Two hoses pass a robot's column at a distance from it, and this part holds them there. The column has an upright machined pad with two M8 threads, 50 mm apart on a level line; their midpoint is the datum. The hoses run level, along the pad. One lies in a clamp centred 68 mm out from the pad, with a foot 34 by 90 mm and two M6 screws 74 mm apart across the hose. The other clamp is centred 176 mm out, with a foot 34 by 104 mm and screws 88 mm apart. Both feet stand 38 mm above the datum, and the M6 screws reach 6 mm beyond them. Allow 100 N down at the outer clamp, with constant shaking, in a wet hall. 2,000 robots are built a year.

One angle of 6 mm mild steel does this job: a short foot on the pad and a long leg standing out from it. It is laser-cut, bent once, tapped, tumbled and powder-coated against the wet.

Six millimetres give the M6 clamp screws a full diameter of thread, so no nuts are needed underneath. The four threads lie 31, 105, 132 and 220 mm from the pad.

The leg is 235 mm long, which covers the outer clamp's foot with 7 mm to spare. The bend's outside ends 15 mm from the pad, and the inner clamp's foot begins at 23 mm, so both clamps sit on flat metal.

The weakest line runs through the two foot holes, where 62 mm of width give a section modulus of 372 mm³. The outer load gives 100 N × 176 mm / 372 = 47 MPa, low enough for constant shaking. The two 9 mm foot holes keep 10.5 mm to the side edges.

The part in CadQuery (millimetres):

```python
"""Outrigger. The origin is the datum, on the pad's face: X runs level along the pad, Y points up and Z out from the pad."""

import cadquery as cq

CLEAR = {3: 3.4, 4: 4.5, 5: 5.5, 6: 6.6, 8: 9, 10: 11, 12: 13.5, 16: 17.5, 20: 22, 24: 26}

OUTRIGGER_SCREWS = (8, 50)  # diameter, spacing
THICK_CLAMP = (48, 68, 38, 88)
THIN_CLAMP = (43, 58, 31, 74)
OUTRIGGER = (6, 80, -18, 38, 235)
OUTRIGGER_PLACES = ((68, THIN_CLAMP[3]), (176, THICK_CLAMP[3]))

clamps = OUTRIGGER_PLACES
tilt = 0

t, width, toe, heel, height = OUTRIGGER
d, spacing = OUTRIGGER_SCREWS
corners = [(toe, 0), (heel, 0), (heel, height), (heel - t, height), (heel - t, t), (toe, t)]

part = (
    cq.Workplane("YZ")
    .polyline(corners)
    .close()
    .extrude(width / 2, both=True)
    .edges(cq.selectors.NearestToPointSelector((0, heel, 0)))
    .fillet(2.5 * t)
    .edges(cq.selectors.NearestToPointSelector((0, heel - t, t)))
    .fillet(1.5 * t)
)

part = part.cut(cq.Workplane("XY").rarray(spacing, 1, 2, 1).circle(CLEAR[d] / 2).extrude(t))

for z, span in clamps:
    part = part.cut(
        cq.Workplane("XZ", origin=(0, heel, z))
        .polarArray(span / 2, 90 + tilt, 360, 2)
        .circle(6 / 2)
        .extrude(t)
    )

result = part
```
